At the top of a valve's drive housing, a block must hold the 6804 bearing (20 x 32 x 7 mm) in which the hand-turned spindle runs. With the housing's end face as zero and the knob upward, the tube is 50 mm outside and 38 mm inside with four M3 holes on a 44 mm circle, the bearing lies from -3 to +4 mm, a sliding nut rises to -8 mm, and the knob turns above with a 51 mm skirt and an inner face at +7 mm; M3 cap heads are 5.5 mm across and 3 mm high, and the spindle's 23.6 mm retaining ring sits just above the bearing. Shutting the valve pushes the bearing toward the knob with 500 N, air draws it the other way with 53 N, and the 400 blocks a year work in room air and are baked at up to 150 °C.

The larger thrust acts toward the knob, so solid metal takes it and a retaining ring takes the return pull. The bearing enters from below against a 2 mm lip at +4 mm, where the shear is 500 N / (π x 32 x 2 mm²) = 2.5 MPa. A 1.3 mm groove under the bearing holds the ring.

- **Spigot:** 37.95 mm across, it centres the bearing in the housing. At 7 mm long it has room for bearing and groove and stays 1 mm above the nut.
- **Flange:** 50 mm across and 3 mm thick, with four 3.4 mm holes. The screw heads end at +6 mm, 1 mm below the knob.
- **Boss:** 37 mm across, which clears the heads by 0.75 mm. Its 29.5 mm opening leaves the spindle's retaining ring free to turn.

Every main face shares one axis, so the block is turned, in 6061-T6, and anodised.

CAD program (build123d, mm):

```python
"""Bearing block."""

import math
from build123d import *

SLIP = 0.05
TUBE_D = 50
TUBE_BORE, TUBE_END = 38, 256
SMALL_CLEAR = 3.4
BEARING_OD = 32
BEARING_W = 7
BEARING_Y = 253
BLOCK_SPIGOT, BLOCK_T, BLOCK_BOSS, BLOCK_H, BLOCK_BORE, BLOCK_CIRCLE = 7, 3, 37, 6, 29.5, 44
CIRCLIP_SLOT = 1.3
BORE_GROOVE = 33.7
BEARING_Z = BEARING_Y - TUBE_END


def ring_of(diameter, count, start=0):
    angles = [math.radians(start + 360 * i / count) for i in range(count)]
    return [(diameter / 2 * math.cos(a), diameter / 2 * math.sin(a)) for a in angles]


BLOCK_HOLES = ring_of(BLOCK_CIRCLE, 4, 45)


def turned(*steps, bore=0, z=0):
    """A solid of (diameter, length) steps that rise from z."""
    with BuildPart(mode=Mode.PRIVATE) as part:
        with BuildSketch(Plane.XZ):
            for diameter, length in steps:
                with Locations((bore / 2, z)):
                    Rectangle((diameter - bore) / 2, length, align=Align.MIN)
                z += length
        revolve(axis=Axis.Z)
    return part.part


with BuildPart() as block:
    add(turned((TUBE_BORE - SLIP, BLOCK_SPIGOT), (TUBE_D, BLOCK_T), (BLOCK_BOSS, BLOCK_H - BLOCK_T), bore=BLOCK_BORE, z=-BLOCK_SPIGOT))
    add(turned((BEARING_OD, BLOCK_SPIGOT + BEARING_Z + BEARING_W), z=-BLOCK_SPIGOT), mode=Mode.SUBTRACT)
    add(turned((BORE_GROOVE, CIRCLIP_SLOT), z=BEARING_Z - CIRCLIP_SLOT), mode=Mode.SUBTRACT)
    with Locations(*BLOCK_HOLES):
        Hole(SMALL_CLEAR / 2)

result = block.part
```
